A tug on the cable of a small instrument must not reach its solder joints, so the jacket is held where it enters the body. The cable is 3.5 mm thick and lies in a half-round bed 1.8 mm deep in a flat floor; taking the point on its axis level with that floor as datum, two M2 screws come up through the floor 3.6 mm to either side and stand 2.9 mm above it. The space is 11.6 mm across the cable and 3 mm along it toward the outer wall, where its two corners have a radius of 3.2 mm, and fine wires leave the jacket close by. One goes in each of 600 instruments a year.

The screws arrive from below, so this part is both saddle and nut: a bar with two M2 threads 7.2 mm apart and a groove across its middle. It is 3 mm thick, which uses all 2.9 mm of screw and leaves no tip standing out among the fine wires.

The groove is cut to a 4 mm diameter but only 1.1 mm deep. With the bed's 1.8 mm that makes 2.9 mm for a 3.5 mm jacket, so the cable is squeezed by 0.6 mm when the bar meets the floor. The floor ends the tightening, and the fitter cannot crush the cores.

At 11.2 x 4 mm with round ends, the bar drops into the space with 0.2 mm at each end. Above the groove 1.9 mm of metal remains.

It is milled from aluminium 6061-T6. At 600 a year a mould would not pay. Tumbling breaks the edges that touch the jacket.

CAD program (CadQuery, mm):

```python
"""Cable clamp."""

import cadquery as cq

MEDIUM = 2
CLAMP = (11.2, 4, 3)
CLAMP_PITCH = 7.2
GROOVE_D, GROOVE_DEPTH = 4, 1.1  # squeezes the jacket by 0.6

groove = (
    cq.Workplane("XZ")
    .center(0, GROOVE_DEPTH - GROOVE_D / 2)
    .circle(GROOVE_D / 2)
    .extrude(CLAMP[1], both=True)
)

result = (
    cq.Workplane("XY")
    .slot2D(*CLAMP[:2])
    .extrude(CLAMP[2])
    .faces(">Z")
    .workplane()
    .rarray(CLAMP_PITCH, 1, 2, 1)
    .hole(MEDIUM)
    .cut(groove)
)
```
